At the foot of a gantry robot's vertical ram, tools must be exchangeable and come back to the same place. The ram ends in an aluminium section of 80 x 120 mm with four M10 threads, 30 mm deep, at ±28 and ±48 mm from its axis. On its front, toward -y, a stop block 60 mm wide stands out 34 mm in the middle; its underside is 13.5 mm above the ram's end. The tool's plate, flat on top and 15 mm thick, has eight M10 threads at the corners and mid-sides of a 160 mm square, and 8 mm dowel holes at (80, 40) and (-80, -40). Tool and load pull down with 1.5 kN; in a hard stop they push sideways with 2.6 kN, 165 mm below the joint. One per machine makes 60 a year.

The tool's screws lie outside the ram and the ram's screws inside, so one flat plate can join both patterns. I make it 200 mm square, which leaves 20 mm from the tool's screws to the edge.

The tool's screws go in from above, where their heads clear the ram by at least 12 mm. One couldn't be reached, though: at (0, -80) a head, 10 mm high, has only 3.5 mm above it to the stop block, too little for a key. So I leave out this screw and its hole, and the tool's thread there stays empty. The other seven hold: tilting and weight pull the two left in that row with about 1.6 kN each, under 30 MPa in an M10. The ram's screws go in from below and must not stand proud, so they are counterbored 10.5 mm deep. In a 15 mm plate that leaves 4.5 mm under each head. Weight and tilting pull a screw with about 4.5 kN, only 20 MPa in shear round the head.

S235 plate, laser-cut and drilled in a jig, is enough. The two dowel holes are reamed together with the tool's plate. That is what makes the tool return to its place; the screws only clamp. But dowel holes at (80, 40) and (-80, -40) match again after half a turn, and then the tool can also go on the wrong way round. So my second hole is at (-80, 40), and I ask the designer of the tool's plate to move the one at (-80, -40) there too, before the plates are reamed.

The model, in FreeCAD:

```python
"""Ram flange."""

import FreeCAD as App
import Part
from FreeCAD import Vector

SIDES = (-1, 1)
CLEARANCE = {5: 5.5, 6: 6.6, 8: 9, 10: 11, 12: 13.5, 16: 17.5}
COUNTERBORE = {6: 11, 8: 14, 10: 18, 12: 20}
LEAD_IN = 0.5


def grid(xs, ys, z):
    return [(x, y, z) for x in xs for y in ys]


def corners(x, y, z):
    return grid((-x / 2, x / 2), (-y / 2, y / 2), z)


FLANGE = 200
FLANGE_T = 15
RAM_PORTS = (56, 96)
SCREW = 10
PIN = 8
FLANGE_HOLES = {"ram": corners(*RAM_PORTS, 0),
                # none at (0, -80), where the stop block keeps the key out
                "tool": [p for p in grid((-80, 0, 80), (-80, 0, 80), 0) if p[:2] not in ((0, 0), (0, -80))],
                # both toward the back, so that the tool goes on only one way round
                "pins": [(s * 80, 40, 0) for s in SIDES]}

plate = Part.makeBox(FLANGE, FLANGE, FLANGE_T, Vector(-FLANGE / 2, -FLANGE / 2, 0))
upright = [e for e in plate.Edges if e.BoundBox.ZLength > FLANGE_T / 2]
part = plate.makeFillet(10, upright)

for p in FLANGE_HOLES["ram"] + FLANGE_HOLES["tool"]:
    part = part.cut(Part.makeCylinder(CLEARANCE[SCREW] / 2, FLANGE_T, Vector(*p)))

# counterbored from below for the socket heads
for p in FLANGE_HOLES["ram"]:
    part = part.cut(Part.makeCylinder(COUNTERBORE[SCREW] / 2, SCREW + 0.5, Vector(*p)))

for x, y, z in FLANGE_HOLES["pins"]:
    r = PIN / 2
    part = part.cut(Part.makeCylinder(r, FLANGE_T, Vector(x, y, z)))
    part = part.cut(Part.makeCone(r, r + LEAD_IN, LEAD_IN, Vector(x, y, FLANGE_T - LEAD_IN)))

result = part
Part.show(result)
```
